This part carries the two coils of a mains transformer on its core and keeps them apart. The datum is the centre of its bore, with the bore along y.

- Core tongue 14 x 14 mm; windows beside it 7 mm wide and 21 mm long. Sheets slide in from both ends.
- Two equal coils, side by side along y, each built up 4.6 mm, with 0.2 mm of tape. Sealed surface path between their copper: at least 3.2 mm.
- A polyester film 0.125 mm thick, 20.6 mm long and 22 mm high is glued to the flanges on each side, between the coils and the core's outer leg, before the sheets go in. Epoxy resin later fills the housing.
- Four 0.8 mm pins, pushed in from below to z −10.25: x 10 and 0 at y 12.5, x −10 and −5 at y −12.5. The core's underside is at z −7.25. Coil ends must reach the pins.
- The housing's ceiling is at z 13.75. A rib 0.8 mm wide hangs from it at x 0, from y 11.3 outwards. The bobbin must clear the rib, but strike it if reversed.
- Coils at 85 °C, mains voltage, flame-retardant.
- 50,000 a year.

PA6-GF30 V0 keeps thin flanges stiff while the coils are wound. Two mould halves form the winding sections and pin holes, and two slides form the bore and end faces.

The bore is 14.5 mm at its middle and widens to 14.7 mm at the mouths, so each slide draws out and the sheets find their way in. The tube is 16.4 mm square outside, with 1 mm corners for the wire. At 20.6 mm long and 27.2 mm wide, the bobbin leaves 0.4 mm in the window each way.

End flanges are 1 mm thick. The divider is 2.5 mm, thinning to 2.3 mm at its top and bottom, and stands at least 0.6 mm above the copper: 0.6 + 2.3 + 0.6 = 3.5 mm of path. This rests on the films at the sides: without them the core's outer leg, 0.8 + 0.4 = 1.2 mm from each coil's copper, would bridge the divider and leave only 2.4 mm.

Posts at 5 mm pitch sit below the core, four of them cored for pins, with 1.2 mm slots between them for the coil ends. A lug on the −y flange reaches 12.8 mm, so it strikes the rib only when reversed.

The part in build123d (millimetres):

```python
"""Bobbin."""

from build123d import *

UP = (Align.CENTER, Align.CENTER, Align.MIN)
DRAFT = 0.5
WALL = 0.9
BODY_H = 26.5
LEG, SHEET, SHEETS = 7, 0.5, 28
TONGUE = 2 * LEG
WINDOW = 3 * LEG
CORE_W = 6 * LEG
STACK = SHEETS * SHEET
CORE_Z = BODY_H - WALL - STACK
BORE, TUBE, TUBE_R = TONGUE + 0.5, 16.4, 1
BOBBIN_L, FLANGE_W, FLANGE_H, FLANGE_R = WINDOW - 0.4, 27.2, 26.8, 2
FLANGE_T, DIVIDER_T = 1, 2.5  # over 3.2 of sealed creepage from primary to secondary
LUG_W, LUG_L, LUG_H = 3, 2.5, 1.2
POSTS, POST_PITCH, POST_W, POST_L, POST_H, POST_Z = 5, 5, 2.4, 3.4, 3.4, 6.3
SLOT_W, SLOT_H = 1.2, 4.8
PIN_D = 0.8
PIN_L = 5
PIN_ROW = 12.5
PIN_HOLE, PIN_SEAT = PIN_D - 0.01, 2.3  # the pins' knurl bites into the posts; it is drawn plain
COIL_Z = CORE_Z + BORE / 2  # the bobbin hangs on the stack while the resin sets
PIN_POSTS = {"line": (2, 1), "neutral": (0, 1), "output a": (-2, -1), "output b": (-1, -1)}
PIN_SPOTS = {net: Vector(post * POST_PITCH, row * PIN_ROW, POST_Z + PIN_SEAT - PIN_L) for net, (post, row) in PIN_POSTS.items()}


def slab(width, length, height, radius):
    """A tube or flange blank with round corners, drafted both ways from the middle."""
    with BuildPart() as blank:
        with BuildSketch():
            Rectangle(width, length)
        extrude(amount=height / 2, taper=DRAFT)
        fillet(blank.edges().filter_by(Axis.Y).group_by(Axis.Z)[-1], radius)
        mirror(about=Plane.XY)
    return blank.part


def pin_holes():
    with BuildPart() as holes:
        with Locations(*[(spot.X, spot.Y, POST_Z - COIL_Z) for spot in PIN_SPOTS.values()]):
            Cylinder(PIN_HOLE / 2, PIN_SEAT, align=UP)
    return holes.part


with BuildPart() as bobbin:
    add(slab(TUBE, BOBBIN_L, TUBE, TUBE_R))
    add(slab(FLANGE_W, DIVIDER_T, FLANGE_H, FLANGE_R))
    # End flanges, flat on the outside
    with GridLocations(0, BOBBIN_L, 1, 2):
        add(slab(FLANGE_W, 2 * FLANGE_T, FLANGE_H, FLANGE_R))
    Box(CORE_W, BOBBIN_L, CORE_W, mode=Mode.INTERSECT)
    # Bore, widening from the middle
    with BuildSketch(Plane.XZ):
        Rectangle(BORE, BORE)
    extrude(amount=BOBBIN_L / 2, both=True, taper=-DRAFT, mode=Mode.SUBTRACT)
    # Keying lug on the output flange
    with Locations((0, -(BOBBIN_L + LUG_L) / 2, (FLANGE_H - LUG_H) / 2)):
        Box(LUG_W, LUG_L, LUG_H)
    # Cored pin posts, with slots for the coil ends between them
    with Locations((0, 0, POST_Z - COIL_Z)):
        with GridLocations(POST_PITCH, BOBBIN_L + POST_L, POSTS, 2):
            Box(POST_W, POST_L, POST_H, align=UP)
    add(pin_holes(), mode=Mode.SUBTRACT)
    with BuildSketch(Plane.XY.offset(-FLANGE_H / 2)):
        with GridLocations(POST_PITCH, BOBBIN_L - FLANGE_T, POSTS - 1, 2):
            Rectangle(SLOT_W, 2 * FLANGE_T)
    extrude(amount=SLOT_H, taper=DRAFT, mode=Mode.SUBTRACT)

result = bobbin.part
```
